- Protects soft silicone wires where they enter and leave a steel tube in a robot joint.
- The bundle is 7.2 mm thick. It leans on the tube's mouth and twists one turn each way as the joint moves.
- The seat is a 22.4 mm bore. At one end of the tube it is 8.5 mm deep. At the other it runs through 4 mm of an aluminium flange and 4.5 mm into the tube. Datum: the end face round the bore.
- The tube's own bore beyond the seat is 22 mm.
- At the free end the tube is 24 mm outside. A ring with a 24 mm bore must slide off over the liner during service.
- Greasy, up to the joint's working heat. 3,000 a year.

The wires need a smooth, soft edge in place of a steel corner. PA6 is soft enough for that, and the piece is a simple ring turned from bar.

A sleeve 22.28 mm in diameter and 8 mm long goes into the seat, with 0.06 mm all round for the adhesive. At the flange end the same sleeve bridges the joint between flange and tube, so the wires never touch that edge.

The bore is 20 mm, which leaves the 7.2 mm bundle free to twist and the sleeve a 1.1 mm wall. Outside the seat a 2 mm rim covers the metal edge. Its mouth has a 1.2 mm radius where the wires bend over it; a chamfer would leave two corners there. The bore's inner end has a 0.5 mm radius, because the bundle sags onto it in a level tube and would rub on a square edge as it twists.

The rim is 23.5 mm across, which clears the 24 mm ring by 0.25 mm a side while the PA6 is dry. In room air PA6 grows by about 0.7%, here 0.16 mm on the diameter, and the sleeve can sit 0.06 mm off centre in its adhesive. That leaves 0.1 mm at the worst place, and the rim still covers the seat's edge. A 23.8 mm rim would cover more of the tube's end, but could then stand about 0.04 mm into the ring's way.

The sleeve grows too, by 0.16 mm to 22.44 mm, and then no longer goes into the 22.4 mm seat. After turning it must be kept dry, in a sealed bag with desiccant, until it is glued in.

The part in build123d (millimetres):

```python
"""Arm cable liner."""

from math import dist
from types import SimpleNamespace
from build123d import *

BOND = 0.06  # adhesive gap on each side of the sleeve
BREAK = 0.3
SEAM_GAP = 1  # between a housing and the link that turns on it
BAND_T = 1.8
CAST_FILLET = 3
BALL_W, SPRING_H, LIP = 7, 1.5, 1.5  # rotor bearings, their wave spring and its shoulder
BOARD_T = 1.6
SPACER = 5
RISER = 16
SENSOR_H = 0.9
SENSOR_GAP = 0.4
TAIL_BALL_W, TAIL_RECESS, TAIL_OUT, TUBE_OUT = 4, 4, 3.5, 15.5  # the cable tube's bearing; how far shaft and tube stand over the brake
LINER_L = 8
MOUTH_R, INNER_R = 1.2, 0.5  # the wires bend over the mouth and sag onto the bore's inner end
STAY_T = 1.52


def joint_size(**sizes):
    """The sizes of the whole joint, with the heights that follow from them. The liner uses only tube_bore, tube_tip and liner_d; its own z = 0 is the end face round the seat, and the sleeve runs down from it."""
    j = SimpleNamespace(**sizes)
    j.mouth, j.plug_end, j.neck_d = SEAM_GAP - j.out, -j.out - j.socket, j.port_d - 2 * BAND_T
    j.web_front = j.bearing_z + j.bearing_w
    j.web_back = j.web_front + j.web
    j.lid_z = j.web_back + j.spline_w
    j.carrier_z = j.lid_z + j.lid_t
    j.pillar_z = j.carrier_z + j.carrier_flange
    j.iron_end = j.iron_z + j.iron
    j.brake_z = j.rear_ball_z + BALL_W + SPRING_H + LIP
    j.tail_z = j.brake_z + 1
    j.brake_top = j.brake_z + j.brake_w
    j.stay_top = j.brake_top + STAY_T
    j.shaft_end, j.tube_end = j.brake_top + TAIL_OUT, j.brake_top + TUBE_OUT
    j.tail_ball_z = j.shaft_end - TAIL_RECESS - TAIL_BALL_W
    j.tail_seal_z = j.tail_ball_z - 1 - j.tail_seal_w
    j.reader_z = j.stay_top + SPACER
    j.ring_z = j.reader_z + BOARD_T + SENSOR_H + SENSOR_GAP
    j.driver_z = j.stay_top + RISER
    j.post_z = j.driver_z + BOARD_T
    j.post_top = j.post_z + j.post
    return j


ARM = joint_size(  # J1 to J3
    name="Arm", d=166, out=92, port_d=158, port=108, blend=10, mouth_edge=1.5, seam=62, top=116, crown=108, cap_edge=11, cap_pocket=9,
    wall=4, cap_wall=2.5,
    plug_d=145, socket=18, port_bore=126, port_flange=8, band_w=17, radial=(5, 12), radials=12, dowel=(4, 10), dowel_r=68,
    seal_d=158, seal_w=5, seal_back=-85.5, dish_z=-89,
    bearing_d=156, bearing_bore=106, bearing_w=18, bearing_z=-81, race_d=131,
    outer_pcd=147, outer=(4, 30), inner_pcd=116, inner=(5, 20), race_screws=12,
    web=14, web_bore=110, pilot=2, spline_d=135, spline_w=25, spline_pcd=120, spline=(5, 45), splines=16, lid_pilot=106,
    cup_d=102, cup_wall=0.6, cup_z=-77, boss_d=68, boss_bore=36, boss_w=9, boss_pcd=52, boss=(8, 20), bosses=8, boss_pin=(6, 16),
    cam_w=16, cam_web=4, cam_pcd=33.5, cam=(3, 10), cams=6,
    shaft_z=-34, shaft_d=40, shaft_bore=27, seat_d=44, collar_d=48, tail_d=38, flat=17.5, tail_ball_d=32, tail_seal_d=31, tail_seal_w=4,
    ball_d=52, ball_race=44.5, ball_shoulder=47, front_ball_z=-19, rear_ball_z=27, shaft_seal_d=52, shaft_seal_w=5,
    lid_t=4, lid_hub=60, lid_pcd=125, lid=(3, 10), guide_pin=(4, 40), carrier_d=110, carrier_flange=7, carrier_bore=100, lead_hole=11,
    stator_d=104, stator_bore=74, iron_z=-14, iron=32, winding=7, winding_bore=77, air_gap=0.7,
    brake_d=100, brake_w=20, brake_plate=3, brake_pcd=90, brake=(4, 30), disc_d=78, disc_w=3, hub_d=48, hub_w=12, hub_af=44, grub=(3, 6),
    ring_d=64, track_r=28.75, reader_d=104, post=30, post_thread=4, post_af=7, stay_lug=13, post_stud=6,
    board_d=132, board_w=98, board_bore=34, reader_plug=22, brake_plug=7, bus_plugs={"J1": (38, 13), "J2": (38, -13), "J6": (20, 32)},
    tube_d=25.4, tube_bore=22, tube_seat=25, tube_tip=24, tube_z=-85, liner_d=22.4,
)


def chamfered(outline):
    """The corners of an outline of (diameter, z) or (diameter, z, chamfer), as (radius, z)."""
    corners, out = [(p[0] / 2, p[1]) for p in outline], []
    for k, (here, given) in enumerate(zip(corners, outline)):
        if len(given) == 2:
            out.append(here)
            continue
        for other in (corners[k - 1], corners[(k + 1) % len(corners)]):
            share = given[2] / dist(here, other)
            out.append(tuple(a + (b - a) * share for a, b in zip(here, other)))
    return out


def half_section(outline, rounded=(), radius=CAST_FILLET):
    """The sketch of a turned shape; the corners listed in rounded get the radius."""
    with BuildSketch(Plane.XZ) as sketch:
        Polygon(*chamfered(outline), align=None)
        if rounded:
            fillet([v for v in sketch.vertices() if any(dist((2 * v.X, v.Y), p) < 0.01 for p in rounded)], radius)
    return sketch.sketch


def liner_outline(j):
    seat, rim = j.liner_d - 2 * BOND, j.tube_tip - 0.5  # the encoder's ring comes off over the rim, even when the PA6 has swollen
    return [(j.tube_bore - 2, -LINER_L), (seat, -LINER_L, BREAK), (seat, 0), (rim, 0), (rim, 2, BREAK), (j.tube_bore - 2, 2)]


outline = liner_outline(ARM)

with BuildPart() as part:
    revolve(half_section(outline, outline[-1:], MOUTH_R), Axis.Z)
    fillet(part.faces().sort_by(Axis.Z)[0].inner_wires()[0].edges(), INNER_R)

result = part.part
```
